Two spherical plain bearings carry a 30 mm pivot shaft on a field robot. Their inner rings are clamped on the shaft by nuts, and something has to keep the rings apart and pass on that force.

Measured from the first ring's inner face, the second ring begins at 85.5 mm; a 1 mm shim lies against it, picked at assembly to suit the welded seats. The rings' faces are 34.2 mm across. The nuts clamp with 20 kN. Fixed housing bores of 44 mm surround the shaft, and the part turns in them by ±12° with it.

The place has no grease, as the sealed bearings slide on dry liners, and it can get damp. One robot takes one, so 30 a year.

It is a plain sleeve, 84.5 mm long, which fills the 85.5 mm gap less the shim. It is turned and bored from 40 mm stainless 303 bar, as no stock tube has this outside and bore, then faced at both ends and chamfered by 0.3 mm. Square ends matter most, because a skewed one would bend the shaft as the nuts are tightened.

The bore is 30.5 mm, so that it slides over the 30 mm shaft. The outside is 36 mm: a little more than the ring's face, and 4 mm clear of the housing bores all round.

The highest stress is where the sleeve meets the bare ring, between its chamfer at 31.1 mm and the ring's edge at 34.2. 20,000 N on 160 mm² is about 125 MPa, which 303 carries without yielding. A thicker wall wouldn't lower it, as the ring's face sets that area.

The model, in OpenSCAD:

```openscad
// Pivot spacer.

$fn = 96;

SIDES = [-1, 1];
PORTAL = 720;
CAB_L = 650;
CAB_T = 1.5;
DOUBLER_T = 3;
CAB_REAR = PORTAL - DOUBLER_T;
CAB_FRONT = CAB_REAR - CAB_L;
HOUSING_SPIGOT = [60, 7];
HOUSING_LIP = 3;
PIVOT_BEARING = [47, 18, 22, 40.7];  // ISO 12240-1 E 30: outside, width of the outer and the inner ring, sphere
BEARING_MIDDLE = HOUSING_LIP - HOUSING_SPIGOT[1] + PIVOT_BEARING[1] / 2;  // above the housing's back
SADDLE_L = 96;
SADDLE_Y = CAB_FRONT + CAB_T;
SHAFT_SEATS = [
    CAB_FRONT - PIVOT_BEARING[2] / 2 + SIDES[0] * BEARING_MIDDLE,
    SADDLE_Y + SADDLE_L - PIVOT_BEARING[2] / 2 + SIDES[1] * BEARING_MIDDLE
];  // where the two inner rings start
PIVOT_SHIM = [42, 30.1, 1];
PIVOT_SPACER = [36, 30.5, SHAFT_SEATS[1] - SHAFT_SEATS[0] - PIVOT_BEARING[2] - PIVOT_SHIM[2]];  // outside, bore, length
CHAMFER = 0.3;

module sleeve(outside, bore, length, c = CHAMFER) {
    ri = bore / 2;
    ro = outside / 2;
    rotate_extrude()
        polygon([
            [ri + c, 0], [ro - c, 0],
            [ro, c], [ro, length - c],
            [ro - c, length], [ri + c, length],
            [ri, length - c], [ri, c]
        ]);
}

sleeve(PIVOT_SPACER[0], PIVOT_SPACER[1], PIVOT_SPACER[2]);
```
